The magnets of a generator's rotor are glued on, and a band round them must hold them if the glue fails, at up to 1,100 rpm and from -25 °C to about 145 °C. There are 96 magnets of 54 g in four rings of 24, each ring 35 mm long, and together they form a drum 256.7 mm in diameter and 140 mm long, with a laminate ring of the same diameter and 8 mm length at each end. The drum turns inside a slotted stator core of 260 mm bore, to which a running gap of at least 1 mm must remain, and 300 rotors are built a year.

Between drum and core there are 1.65 mm, and 1 mm of that must stay free, so the band may be only 0.65 mm thick. It is 0.57 mm, 257.9 mm across, and leaves a gap of 1.05 mm.

That is enough. At 1,100 rpm a magnet pulls outward with 0.054 kg x 0.124 m x (115 rad/s)² = 89 N. A ring of 24 puts 24 x 89 / 2π = 340 N of tension into 35 mm of band, or 17 MPa, which is little for glass fibre.

Glass and epoxy tape is wound on under tension and cured in place, so it lies tight on every magnet without a fit to machine. A metal sleeve would carry eddy currents as the stator's teeth pass, and heat the magnets.

The band is 156 mm long. It runs out over both end rings, so its edges rest on laminate and the outer magnets are covered to their ends.

The part in CadQuery (millimetres):

```python
"""Magnet wrap."""

import cadquery as cq

GLUE = 0.03
CORE_LENGTH = 140
MAGNET_THICK = 8
MAGNET_BED = 0.15  # the glue line, which takes up the rim's growth with heat under a magnet that doesn't grow
END_RING = 8
WRAP = 0.6
RIM_D = 240.4
RIM_LENGTH = CORE_LENGTH + 2 * END_RING
MAGNET_R = RIM_D / 2 + MAGNET_BED + MAGNET_THICK
bore = 2 * (MAGNET_R + GLUE)
outside = 2 * (MAGNET_R + WRAP)
length = RIM_LENGTH

result = cq.Workplane("XY").circle(outside / 2).circle(bore / 2).extrude(length)
```
